A hand-turned shaft passes through a steel plate. It has an eccentric on the front, and a round handle is screwed crosswise into it at the back. Nothing yet keeps the shaft from sliding forward. Design the piece that does.

1. The shaft is 19.9 mm in diameter. The handle is fitted last.
2. With the eccentric against the plate's front, there are 14.4 mm from the plate's back face to the nearest side of the 12 mm handle. This is for the plate's nominal 20 mm.
3. As rolled and painted, the plate may be 0.6 mm thinner or 1.5 mm thicker.
4. The shaft must always turn freely, but may float endways by no more than 2.5 mm.
5. Two pins, 8 mm thick, stand out of the plate 25 mm from the shaft's axis and stop the handle.
6. A motor's flange, 15 mm thick, and a steel block are bolted to the plate's back. They come within 16 mm and 17.7 mm of the shaft's axis.

It is turned by hand a few times a day, with only light end load. Quantity: 20 a year.

A loose ring on the shaft, trapped between plate and handle, needs no groove, clip or screw. It goes on before the handle and can't come off afterwards.

Its length follows from the plate's tolerance. At 12.5 mm the nominal play is 14.4 - 12.5 = 1.9 mm. The thickest plate leaves 0.4 mm, so the shaft still turns; the thinnest leaves 2.5 mm, the most allowed. A shorter ring would float too far on a thin plate, and one of 12.9 mm would jam on the thickest. So I turn the length to 12.5 mm, +0.2/0, which always leaves at least 0.2 mm of play.

The 20.2 mm bore slides over the 19.9 mm shaft. The outside is 30 mm, which gives the handle a wall of nearly 5 mm to bear on. It also leaves 6 mm to the stop pins, whose inner edges lie 21 mm from the axis. The motor's flange is the nearest neighbour: 16 - 15 = 1 mm, so the outside must not grow. I turn the ring from C45 bar, face both ends and blacken it.

The model, in build123d:

```python
"""Cam spacer."""

from functools import cache
from build123d import *

PIVOT_D = 20
CAM_SPACER = 12.5
CAM_SPACER_D = 30
LOW = (Align.CENTER, Align.CENTER, Align.MIN)
HIGH = (Align.CENTER, Align.CENTER, Align.MAX)


def frame(x_dir, z_dir):
    return lambda x=0, y=0, z=0: Location(Plane((x, y, z), x_dir, z_dir))


up, down = frame((1, 0, 0), (0, 0, 1)), frame((1, 0, 0), (0, 0, -1))


def drill(places, d, depth):
    with Locations(*places):
        Cylinder(d / 2, depth, align=HIGH, mode=Mode.SUBTRACT)


def boss(places, d, height):
    with Locations(*places):
        Cylinder(d / 2, height, align=LOW)


@cache
def make_ring(bore, outside, length):
    """A washer or a plain bush."""
    with BuildPart() as ring:
        boss([up()], outside, length)
        drill([down()], bore, length)
    return ring.part


result = make_ring(PIVOT_D + 0.2, CAM_SPACER_D, CAM_SPACER)
```
